Design the housing for the drive pulley of a belt axis. Datum: the shaft's axis at the pulley's middle; x toward the axis body, y along the shaft, z up, mm.

- End plate face at x 31: M5 screws at y ±20, z ±25; 4 mm dowels at (−30, −15) and (30, 15)
- Two ball bearings 17 × 47 × 14, inner faces at y ±21.15, held by DIN 472 rings
- Pulley between them, Ø44 over its flanges, fitted together with shaft and bearings
- Belt, 25 wide, leaves toward +x between z −21 and 21
- Motor adapter on the shaft's side: four M5 on a 70 circle; face at y −39 or 39
- The customer chooses left or right for the motor
- Machine table at z −34
- Belt pull 1,890 N toward +x; 12.5 N m
- 500 a year

Both bearings must share one line, so they sit in a single 47 mm bore cut right through in one set-up. The pulley's 44 mm flanges pass the same bore, and shaft, pulley and bearings go in as a unit. A ring groove 2 mm inside each face holds them.

The block is 62 × 78 × 62 mm, milled from 6061-T6 and anodised. From the bore to the outside the wall is 7.5 mm at its thinnest, and 6.25 mm at the ring grooves. The dowel holes end 2.1 mm from the bearing seats, which is enough for a seat pressure of about 2 MPa. The underside stays 3 mm off the table. The belt's opening is 33 mm wide and ends 4.6 mm short of each bearing, so the seats that carry 945 N each stay whole.

Screws and dowels fall on the same places after half a turn about x. The block can therefore be bolted on with the shaft to the left or right. Both side faces carry the M5 pattern.

CAD program (build123d, mm):

```python
"""Pulley block. Origin: the middle of the bore, which lies along Y."""

import math
from build123d import *

M3, M4, M5, M6 = 3, 4, 5, 6
TAP_DRILL = {M3: 2.5, M4: 3.3, M5: 4.2, M6: 5.0}
DRILL_POINT = 140
EDGE = 0.4  # broken edges of the side faces, round the outside and the bore
BORE_CHAMFER = 0.3  # lead-ins of the dowel holes
DOWEL_SEAT = 3.98
DOWEL_HOLE = 8
END_THREAD, END_DRILL = 13, 16
BLOCK_S = 62
BLOCK_W = 78
MOTOR_PCD, MOTOR_THREAD, MOTOR_DRILL = 70, 10, 12.5  # M5, the pattern of a 60 mm servo flange
THROAT_W, THROAT_H, THROAT_R = 33, 45, 4.5  # the belt's way through block and end plate; it leaves the pulley open to view
BLOCK_SCREWS = [(i * 20, j * 25) for i in (-1, 1) for j in (-1, 1)]
BLOCK_DOWELS = [(-30, -15), (30, 15)]
DRIVE_BEARING = (17, 47, 14)
DRIVE_CLIP, DRIVE_GROOVE_W, DRIVE_MARGIN = (49.5, 1.75), 1.85, 2  # DIN 472 47: groove diameter, thickness
DOWN = (Align.CENTER, Align.CENTER, Align.MAX)


def section(corners, plane=Plane.YZ):
    """A sketch through corners (u, v, radius)."""
    with BuildSketch(plane) as sketch:
        Polygon(*[(u, v) for u, v, _ in corners], align=None)
        for radius in sorted({r for *_, r in corners if r}):
            spots = [Vector(u, v) for u, v, r in corners if r == radius]
            fillet([v for v in sketch.vertices() if any((Vector(v) - s).length < 1e-6 for s in spots)], radius)
    return sketch.sketch


def turned(points):
    """The half section (radius, z) of a round piece."""
    return section([(r, z, 0) for r, z in points], Plane.XZ)


def blind_hole(d, depth, drill, drill_depth, mouth=0):
    """A tapped or reamed hole with the rest of its drilling, from z = 0 down."""
    point = drill / 2 / math.tan(math.radians(DRILL_POINT / 2))
    top = [(d / 2 + mouth, 0), (d / 2, -mouth)] if mouth else [(d / 2, 0)]
    rest = [(drill / 2, -drill_depth)] if drill_depth > depth else []
    with BuildPart() as hole:
        revolve(turned([(0, 0), *top, (d / 2, -depth), (drill / 2, -depth), *rest, (0, -drill_depth - point)]), Axis.Z)
    return hole.part


def tapped(size, depth, drill_depth, mouth=0):
    return blind_hole(size, depth, TAP_DRILL[size], drill_depth, mouth)


def dowel_hole(d, depth, chip_room=1):
    return blind_hole(d, depth, round(d - 0.2, 1), depth + chip_room, BORE_CHAMFER)


def facing(origin, normal):
    """The place on a face whose outward normal is given."""
    return Plane(origin, z_dir=normal).location


half, bore = BLOCK_S / 2, DRIVE_BEARING[1] / 2
motor_hole, thread, seat = tapped(M5, MOTOR_THREAD, MOTOR_DRILL), tapped(M5, END_THREAD, END_DRILL), dowel_hole(DOWEL_SEAT, DOWEL_HOLE)
with BuildPart() as block:
    Box(BLOCK_S, BLOCK_W, BLOCK_S)
    Cylinder(bore, BLOCK_W, rotation=(90, 0, 0), mode=Mode.SUBTRACT)
    faces = block.faces().filter_by(Axis.Y)
    chamfer([edge for face in faces for edge in face.edges()], EDGE)
    for side in (-1, 1):
        face = Plane((0, side * BLOCK_W / 2, 0), x_dir=(1, 0, 0), z_dir=(0, side, 0))
        with Locations(face.offset(-DRIVE_MARGIN)):
            Cylinder(DRIVE_CLIP[0] / 2, DRIVE_GROOVE_W, align=DOWN, mode=Mode.SUBTRACT)
        with Locations(face), PolarLocations(MOTOR_PCD / 2, 4, 45):
            add(motor_hole, mode=Mode.SUBTRACT)
    with BuildSketch(Plane.YZ):
        RectangleRounded(THROAT_W, THROAT_H, THROAT_R)
    extrude(amount=half, mode=Mode.SUBTRACT)
    with Locations([facing((half, y, z), (1, 0, 0)) for y, z in BLOCK_SCREWS]):
        add(thread, mode=Mode.SUBTRACT)
    with Locations([facing((half, y, z), (1, 0, 0)) for y, z in BLOCK_DOWELS]):
        add(seat, mode=Mode.SUBTRACT)

result = block.part
```
